On a 4 mm steel crankshaft we need a fixed shoulder for the crank to tighten against. The crank ends in a 7 mm sleeve that screws on to the shaft's end. Take the sleeve's end face as datum. A 1 mm cross hole goes through the shaft 2 mm behind it, and the front of a beech bearing block stands 4.15 mm behind it. The shoulder also stops the shaft moving rearward, so it will rub on that block; the shaft should keep a little end float.

When a hand leans on the crank with 30 N, the sleeve tips on its rim and pushes the shoulder rearward with up to 240 N. It must not creep along the shaft in years of use. Speed is up to 120 rpm, with a drop of oil. We build 200 toys a year.

A set screw could creep under 240 N, so this collar is located by a 1 mm pin through the shaft's cross hole. It is a plain brass ring, 9 mm across and 4 mm long, which leaves 0.15 mm to the bearing block. Brass runs well against beech with little oil.

The 9 mm diameter covers the 7 mm sleeve all round and lets an 8 mm pin sit below the surface at both ends. It leaves a wall of about 2.5 mm each side of the shaft, of which the pin fills 2 mm. The tipped sleeve pushes at one point of its rim, 3.5 mm off the axis. When that point stands over one end of the pin, whose ends bear about 3 mm off the axis, that end takes all the load: 240 × (3.5 + 3) / 6 = 260 N on 2 × 1 = 2 mm² of brass, or 130 MPa. Drawn brass rod stands 200 MPa or more, so it holds. The pin must be a slotted spring pin, ISO 8752, which bears 700 N in double shear, so 350 N at each end.

The ring is turned and reamed to 4.05 mm, a sliding fit on drawn rod. The pin hole is drilled through the middle of its length in a jig, so that it meets the hole in the shaft. The outer edges have 0.3 mm chamfers.

The model, in CadQuery:

```python
"""Thrust collar."""

import cadquery as cq

SLIP = 0.05  # the bore is this much over the drawn rod
LEAD_IN = 0.3
SHAFT_D = 4
COLLAR_D = 9
COLLAR_L = 4
PIN_D = 1

hole = (
    cq.Workplane("YZ", origin=(0, 0, COLLAR_L / 2))
    .circle(PIN_D / 2)
    .extrude(COLLAR_D, both=True)
)

ring = (
    cq.Workplane("XY")
    .circle(COLLAR_D / 2)
    .extrude(COLLAR_L)
    .edges("%CIRCLE")
    .chamfer(LEAD_IN)
    .faces(">Z")
    .workplane(origin=(0, 0, COLLAR_L))
    .hole(SHAFT_D + SLIP)
    .cut(hole)
)

result = ring
```
